- Lower half of a clamp that holds a cable conduit off a robot arm; four per arm, 800 a year.
- Datum: the mounting pad, at least 90 x 38 mm, with two M6 fixing points 68 mm apart.
- The conduit's axis runs 60 mm above the pad, midway between the screws and square to their line.
- The conduit lies in a rubber liner, 48 mm across, with lips 30 mm apart that locate it; in one clamp of the four it slides without a liner.
- The upper half closes from above; the same two screws pass through both halves into the pad.
- Load: a 1.2 m span of conduit, about 3 kg, thrown about at up to 3 g, so some 90 N.
- The clamp sits on painted faces in dusty, sometimes wet halls.

The saddle is a spacer with half a bore in its top. It is milled from acetal plate: 90 N is little for a solid block, and acetal neither rusts nor scratches the paint under it, and lets the bare conduit slide.

The plate is 30 mm thick, which fits between the liner's lips, so one flat profile makes the whole shape. It is 86 mm long and 60 mm high and ends at the conduit's axis, where the upper half takes over. The half bore of 24 mm radius leaves 36 mm of solid material below it.

The half bore ends in an edge on each face of the plate, and left sharp these would chafe the conduit that slides without a liner. Both edges are rounded by 1 mm; the liner's lips are 2 mm high, so they keep 1 mm of flat face to bear on. The conduit also slides along the upper half, whose designer is asked for the same 1 mm round on both ends of its bore.

Both screw holes are then drilled across the plate, 6.6 mm wide and 60 mm long. They leave 6.7 mm toward the bore and 5.7 mm toward the ends. The screws run straight down to the pad, so the block is only squeezed and needs no threads of its own.

The model, in FreeCAD:

```python
"""Clamp saddle. The origin lies on the conduit's axis, which runs along Z; X points away from the mounting pad, which is at x = -60."""

import FreeCAD as App
import Part
from FreeCAD import Vector

CLEARANCE = {3: 3.4, 4: 4.5, 5: 5.5, 6: 6.6, 8: 9, 10: 11, 12: 13.5, 16: 17.5, 20: 22}

CLAMP_STANDOFF, CLAMP_WIDTH, CLAMP_LENGTH, CLAMP_BOLTS = 60, 30, 86, 68
CONDUIT = 48
SADDLE_HOLES = [
    Part.makeCylinder(CLEARANCE[6] / 2, CLAMP_STANDOFF, Vector(-CLAMP_STANDOFF, s * CLAMP_BOLTS / 2, 0), Vector(1, 0, 0))
    for s in (-1, 1)
]

saddle = Part.makeBox(
    CLAMP_STANDOFF, CLAMP_LENGTH, CLAMP_WIDTH, Vector(-CLAMP_STANDOFF, -CLAMP_LENGTH / 2, -CLAMP_WIDTH / 2)
)
saddle = saddle.cut(Part.makeCylinder(CONDUIT / 2, CLAMP_WIDTH, Vector(0, 0, -CLAMP_WIDTH / 2)))
ends = [e for e in saddle.Edges if isinstance(e.Curve, Part.Circle)]
saddle = saddle.makeFillet(1, ends)  # both ends of the half bore, so that they don't chafe a bare conduit
saddle = saddle.cut(SADDLE_HOLES)

result = saddle
Part.show(result)
```
